At the bottom of a marking stylus, a carbide pin slides in and out over 200 times a second. I need the bearing that guides it, which also stops the piston when the stylus is fired with no work under it.

The pin is 3.00 mm, ground to h6. The housing is hardened steel, with a flat floor 10.5 mm across and a 5.00 mm hole through the 7 mm of steel below it; that is the datum. The part goes in from above and must not stand out below. The return spring, 8.7 mm inside and 10.7 mm outside, stands on it with up to 21 N. The piston's stem, 8 mm across, must be stopped 1 mm above the floor, with blows of up to about 50 mJ. Lubrication is only the oil mist in the air. 300 a year.

Carbide running in hardened steel with so little oil would soon score, so the bearing is phosphor bronze, which also takes the knocks without cracking.

The bore is 3.05 mm, reamed. With an h6 pin that leaves 0.05 mm of play or slightly more, enough for an oil film without letting the dots wander. The body is 4.97 mm across and 6.5 mm long: more than twice the pin's diameter for guidance, and 0.5 mm short of the housing's end. The 0.03 mm left on the diameter is room for retaining compound, so the bush isn't squeezed by a press fit and the bore stays as reamed.

A flange 10.4 mm across and 1 mm thick lies on the floor. It carries the spring, and its top is the piston's stop. The blows therefore go into the steel floor and not into the glue. Seat and bore are cut in one chucking, so they are true to each other.

CAD program (CadQuery, mm):

```python
"""Guide bush. Its flange lies under the spring, and stops the piston when there is no work below."""

import cadquery as cq

EDGE = 0.3  # broken edge
BUSH_D, BUSH_L, BUSH_PLAY, BUSH_FLANGE_D, BUSH_FLANGE_T = 5, 6.5, 0.03, 10.4, 1
PIN_GUIDE_D = 3.05

bush = (
    cq.Workplane("XY")
    .circle((BUSH_D - BUSH_PLAY) / 2)
    .extrude(-BUSH_L)
    .faces("<Z")
    .edges()
    .chamfer(EDGE)
    .union(cq.Workplane("XY").circle(BUSH_FLANGE_D / 2).extrude(BUSH_FLANGE_T))
    .faces(">Z")
    .workplane()
    .hole(PIN_GUIDE_D)
)

result = bush
```
